The thumb turns this cap on top of a pipette to set the volume, and presses it to start a stroke. It goes on a loose stem, and the two are then pressed onto the encoder's shaft together. Datum: the stem's flange, 20.6 mm across, on which the cap rests; z up. Above it stands a spigot 17.24 across and 3 high, with two barbs, each 11 wide, reaching 17.94 across between z = 1.3 and 1.8. In the spigot's middle stands a post 9.2 across, with a slot 1.4 wide across it from the top down to z = 1.8. The cap has to carry 10 N mm of detent torque without noticeable play, and a 4 N push, half a million times. Gloved and wet thumbs must get a grip on it. It is wiped with ethanol, and no tool or glue should be needed to fit it. We need 5,000 a year.

A cap that snaps over barbs has to stretch and recover, which acetal does well. It is injection moulded from the rim, with the core forming the whole inside.

The socket is 18 mm across with a bead of 17.3 mm near its rim. The bead passes the barbs and sits under them with 0.32 mm of overlap a side. It is low and sloped, so it strips off the core without slides.

Friction alone would let the cap creep on the stem, so a key 9 mm long hangs from the roof into the slot. It is 1.38 mm wide at the slot's mouth and tapers downward, which leaves next to no play, and it ends 0.2 mm above the slot's floor so that the rim takes the push.

The outside is 22 mm across and 7.8 high, slightly domed. Eighteen flutes about 0.55 mm deep give a wet glove its grip and leave about 1.4 mm of wall at the rim.

The model, in build123d:

```python
"""Knob."""

from build123d import *

DRAFT = 0.7
KNOB_D = 22
KNOB_SEAT = 18
KNOB_BEAD = 0.35
KNOB_KEY = 1.4

r, socket = KNOB_D / 2, KNOB_SEAT / 2
with BuildPart() as knob:
    with BuildSketch(Plane.XZ):
        with BuildLine():
            Polyline((r - 0.15, 5), (r, 0), (socket, 0), (socket - KNOB_BEAD, 0.6), (socket - KNOB_BEAD, 1), (socket, 1.35), (socket, 3), (socket - 0.1, 5.4), (0, 6), (0, 7.8))
            TangentArc((0, 7.8), (8.8, 7), tangent=(1, 0))
            RadiusArc((8.8, 7), (r - 0.15, 5), 2.4)
        make_face()
    revolve(axis=Axis.Z)
    with BuildSketch(Plane.XY.offset(6.1)):  # key
        Rectangle(9, KNOB_KEY + 0.06)
    extrude(amount=-4.1, taper=DRAFT)
    with PolarLocations(r + 0.6, 18):  # flutes
        Cone(1.15, 1.4, 8, align=(Align.CENTER, Align.CENTER, Align.MIN), mode=Mode.SUBTRACT)

result = knob.part
```
